A cap closes each end of a small gripper's jaw guide, keeps two loose guide rods from creeping out at 3 cycles a second, and covers the top of the lever slot below. From the bottom centre of the guide's end face, which is 23.4 mm wide and 7.5 mm high, the 2.5 mm rods stand out by 1.5 mm at y = ±4.1, z = 5.5; a jaw 8 mm wide comes out by 1.95 mm above z = 2.8 and rises past the guide's top; M2 threads, for 5 mm screws with low heads 3.5 mm wide and 0.8 mm high, lie at y = ±8.9, z = 3.4; and the slot below is 9 mm wide in a face set back by 0.2 mm. It may stand out by 6 mm, works dry at 5 to 60 °C, and is needed 4,000 times a year.

The cap carries little load but has pockets, lips and a curved face. At 4,000 a year a simple two-plate mould suits that better than milling, and PA6 is tough enough for the screws. Every opening faces along the pull, and the sides have 1° of draft. The face is bowed, 4 mm thick in the middle and 1.7 mm at the edges. A notch with its floor at 2.5 mm lets the jaw through with 0.3 mm below it. Above, two lips narrow the notch to 7.6 mm and so cover more than half of each rod's end. Behind them the rod pockets are 2.1 mm deep, which leaves each rod 0.6 mm to float at either end, and the jaw's way is 2.6 mm deep. A tongue 8.6 mm wide hangs 5.2 mm down over the slot and reaches slightly into it. The screw heads sink into seats with 1 mm of plastic under them.

The part in FreeCAD (millimetres):

```python
"""End cap. The right cap; x = 0 lies on the guide's end, z = 0 is level with its underside."""

import math

import FreeCAD as App
import Part
from FreeCAD import Vector

LEAD = 0.3  # radius of the small fillets
EDGE = 0.2  # broken edge
BODY_Z = 42.5
GUIDE_Y = 23.4
GUIDE_H = 7.5
CHANNEL_W = 8.4
TRACK_Y = 4.1
TRACK_Z = 48
CAP_T, CAP_EDGE_T, CAP_R, CAP_DRAFT = 4, 1.7, 0.5, 1
CAP_NOTCH_Z, CAP_LIP_Z = 2.5, 4.4
CAP_LIP, CAP_POCKET_D, CAP_POCKET_DEPTH = 0.4, 2.7, 2.1
CAP_WAY_DEPTH = 2.6  # the open jaw stops short of the lips
TONGUE_W, TONGUE_L, TONGUE_T, TONGUE_BLEND_R = 8.6, 5.2, 0.7, 2.5
TONGUE_PILOT = 0.6  # reaches into the body's slot
CAP_SCREW_Y = 8.9
CAP_SCREW_Z = 3.4
CAP_SEAT_D, CAP_SEAT_T = 4.4, 1
CAP_SCREW_HOLE = 2.3
SIDES = (1, -1)
X = Vector(1, 0, 0)


def rounded(corners):
    """A closed wire through (point, radius) corners; radius 0 leaves a corner sharp."""
    arcs = []
    for i, (p, r) in enumerate(corners):
        u = (corners[i - 1][0] - p).normalize()
        v = (corners[(i + 1) % len(corners)][0] - p).normalize()
        a = u.getAngle(v) / 2
        if r:
            t = r / math.tan(a)
            middle = p + (u + v).normalize() * (r / math.sin(a) - r)
            arcs.append((p + u * t, middle, p + v * t))
        else:
            arcs.append((p, p, p))
    edges = []
    for i, (start, middle, end) in enumerate(arcs):
        if corners[i][1]:
            edges.append(Part.Arc(start, middle, end).toShape())
        edges.append(Part.LineSegment(end, arcs[(i + 1) % len(arcs)][0]).toShape())
    return Part.Wire(edges)


def cap_pockets():
    """The room behind the end cap's lips: a pocket for each guide rod, and the way of the jaw."""
    z = TRACK_Z - BODY_Z
    r = CAP_POCKET_D / 2
    slot = Part.Wire([
        Part.LineSegment(Vector(0, -TRACK_Y, z - r), Vector(0, TRACK_Y, z - r)).toShape(),
        Part.Arc(Vector(0, TRACK_Y, z - r), Vector(0, TRACK_Y + r, z), Vector(0, TRACK_Y, z + r)).toShape(),
        Part.LineSegment(Vector(0, TRACK_Y, z + r), Vector(0, -TRACK_Y, z + r)).toShape(),
        Part.Arc(Vector(0, -TRACK_Y, z + r), Vector(0, -TRACK_Y - r, z), Vector(0, -TRACK_Y, z - r)).toShape(),
    ])
    pockets = Part.Face(slot).extrude(X * CAP_POCKET_DEPTH)
    pockets = pockets.makeFillet(EDGE, [e for e in pockets.Edges if e.CenterOfMass.x > CAP_POCKET_DEPTH - 0.01])
    way_w = CHANNEL_W + EDGE
    way = Part.makeBox(CAP_WAY_DEPTH, way_w, GUIDE_H, Vector(0, -way_w / 2, z))
    pockets = pockets.fuse(way).removeSplitter()
    return pockets.makeFillet(EDGE, [e for e in pockets.Edges if e.CenterOfMass.x > CAP_WAY_DEPTH - 0.01])


half, notch, lip = GUIDE_Y / 2, CHANNEL_W / 2, CHANNEL_W / 2 - CAP_LIP
lip_foot, lip_top = CAP_LIP_Z - CAP_LIP, CAP_LIP_Z + CAP_LIP


def outline(x):
    """The cap's outline at x, drawn in by the draft."""
    d = x * math.tan(math.radians(CAP_DRAFT))
    rise = d * math.tan(math.atan2(notch - lip, lip_top - lip_foot) / 2)
    r = CAP_R + EDGE
    side = [
        (half - d, d, r - d),
        (half - d, GUIDE_H - d, r - d),
        (lip + d, GUIDE_H - d, r - d),
        (lip + d, lip_top + rise, r - d),
        (notch + d, lip_foot + rise, r + d),
        (notch + d, CAP_NOTCH_Z - d, LEAD + d),
    ]
    corners = [(Vector(x, y, z), radius) for y, z, radius in side]
    corners += [(Vector(x, -y, z), radius) for y, z, radius in reversed(side)]
    return rounded(corners)


pockets = cap_pockets()
cap = Part.makeLoft([outline(0), outline(CAP_T + 1)], True, True)

# the bowed outer face
low = -2 * GUIDE_H
bow = Part.Arc(Vector(CAP_EDGE_T, -half, low), Vector(CAP_T, 0, low), Vector(CAP_EDGE_T, half, low)).toShape()
back = Part.makePolygon([
    Vector(CAP_EDGE_T, half, low),
    Vector(-CAP_T, GUIDE_Y, low),
    Vector(-CAP_T, -GUIDE_Y, low),
    Vector(CAP_EDGE_T, -half, low),
])
cap = cap.common(Part.Face(Part.Wire([bow] + back.Edges)).extrude(Vector(0, 0, 4 * GUIDE_H)))
outer_face = max(cap.Faces, key=lambda f: f.CenterOfMass.x)
cap = cap.makeFillet(CAP_R, outer_face.Edges)
cap = cap.cut(pockets)

tongue = [
    (-TONGUE_PILOT + EDGE, -TONGUE_L, 0),
    (TONGUE_T, -TONGUE_L, 0),
    (TONGUE_T, 0, TONGUE_BLEND_R),
    (CAP_T - CAP_R - EDGE, 0, 0),
    (CAP_T - CAP_R - EDGE, CAP_R, 0),
    (0, CAP_R, 0),
    (0, -EDGE, 0),
    (-TONGUE_PILOT + EDGE, -EDGE, 0),
    (-TONGUE_PILOT, -2 * EDGE, 0),
    (-TONGUE_PILOT, -TONGUE_L + EDGE, 0),
]
tongue = rounded([(Vector(x, -TONGUE_W / 2, z), r) for x, z, r in tongue])
cap = cap.fuse(Part.Face(tongue).extrude(Vector(0, TONGUE_W, 0))).removeSplitter()

seat_r = CAP_SEAT_D / 2
seat_top_r = seat_r + CAP_T * math.tan(math.radians(CAP_DRAFT))
for s in SIDES:
    cap = cap.cut(Part.makeCone(seat_r, seat_top_r, CAP_T, Vector(CAP_SEAT_T, s * CAP_SCREW_Y, CAP_SCREW_Z), X))
cap = cap.makeFillet(LEAD, [e for e in cap.Edges
                            if isinstance(e.Curve, Part.Circle) and abs(e.Curve.Radius - seat_r) < 1e-3])
for s in SIDES:
    cap = cap.cut(Part.makeCylinder(CAP_SCREW_HOLE / 2, CAP_T, Vector(-CAP_SEAT_T, s * CAP_SCREW_Y, CAP_SCREW_Z), X))

result = cap
Part.show(result)
```
